A robot's head has a small lamp board behind its visor, and something has to hang that board from the visor's roof. Take z 0 at the roof's underside, x 0 on the midline, y 0 on the head's turning axis with y pointing rearward.

Two M2 screws come down through the roof at x ±5.5, y -15. The board's rear face stands at y -21.5, and two M2 screws come through it from the front at x ±5.5, z -6.2. The board weighs under 5 g, but the head takes knocks when the robot falls.

The head's servo fills the space behind y -10.5. Its flat lead, 3.9 mm wide and 1.3 mm thick, leaves the servo's front at x 0, z -3 and turns down behind the board. A plug on the board's back occupies x -20.4 to -12.6. Make 400 a year.

Two faces at right angles, each with two screws, make a plain angle: 1 mm 5052, laser-cut and folded once. The load is a few grams, so the room for lead and plug settles the sizes.

Both pairs of screws arrive from outside, where no spanner reaches the far side. Each leg therefore has two 3.8 mm holes for clinch nuts. Such a nut is 5.6 mm across, so a pair 11 mm apart leaves 5.4 mm between them, and the 3.9 mm lead passes through that gap.

The bracket is 19 mm wide. That keeps 4 mm from each hole's centre to the side edge, and 3.1 mm to the plug beside it. The upper leg ends at y -11.3, 0.8 mm short of the servo, which leaves 3.7 mm behind the centres of its holes. The front leg reaches down to z -10.5, far enough to surround its nuts. The free corners are rounded by 2 mm.

The part in FreeCAD (millimetres):

```python
"""Eye bracket. Here the roof's underside lies at z = 46.5, not at 0; x and y are the brief's."""

import math
import FreeCAD as App
import Part
from FreeCAD import Vector

SHEET = 1.0
FOLD = 2 * SHEET  # from a fold's start to the outer face of its flange; the inside radius is one thickness
CLINCH_HOLE = 3.8
SERVO_W = 21
SERVO_BOTTOM = -20
SPAN = 26.5  # from z = 0 up to the servo's own zero, from which its bottom is measured
VISOR_ROOF = SPAN - SERVO_BOTTOM  # its underside
EYE_BOARD_Y, EYE_BRACKET_W = -21.5, 19
EYE_SCREW_X, EYE_SCREW_Y, EYE_SCREW_Z = 5.5, -15, 40.3
ROOF_SCREWS = [(x, EYE_SCREW_Y) for x in (-EYE_SCREW_X, EYE_SCREW_X)]
TAB = 8.5


def point(y, z):
    """A point of the side profile."""
    return Vector(-EYE_BRACKET_W / 2, y, z)


def bend(y, z, radius):
    """The quarter arc about (y, z) from the seat to the flange."""
    d = radius * math.sqrt(0.5)
    return Part.Arc(point(y, z + radius), point(y - d, z + d), point(y - radius, z)).toShape()


top, front = VISOR_ROOF, EYE_BOARD_Y + FOLD
back = -SERVO_W / 2 - 0.8
fold_end = top - FOLD
bottom = fold_end - TAB
inner = EYE_BOARD_Y + SHEET

profile = Part.Wire([
    Part.LineSegment(point(back, top), point(front, top)).toShape(),
    bend(front, fold_end, FOLD),
    Part.LineSegment(point(EYE_BOARD_Y, fold_end), point(EYE_BOARD_Y, bottom)).toShape(),
    Part.LineSegment(point(EYE_BOARD_Y, bottom), point(inner, bottom)).toShape(),
    Part.LineSegment(point(inner, bottom), point(inner, fold_end)).toShape(),
    bend(front, fold_end, FOLD - SHEET),
    Part.LineSegment(point(front, top - SHEET), point(back, top - SHEET)).toShape(),
    Part.LineSegment(point(back, top - SHEET), point(back, top)).toShape(),
])
bracket = Part.Face(profile).extrude(Vector(EYE_BRACKET_W, 0, 0))

# the free corners of both flanges: the only edges as long as the sheet is thick
corners = [e for e in bracket.Edges if abs(e.Length - SHEET) < 1e-4]
bracket = bracket.makeFillet(2, corners)

holes = [Part.makeCylinder(CLINCH_HOLE / 2, SHEET, Vector(x, y, top - SHEET)) for x, y in ROOF_SCREWS]
holes += [
    Part.makeCylinder(CLINCH_HOLE / 2, SHEET, Vector(x, EYE_BOARD_Y, EYE_SCREW_Z), Vector(0, 1, 0))
    for x in (-EYE_SCREW_X, EYE_SCREW_X)
]

result = bracket.cut(holes)
Part.show(result)
```
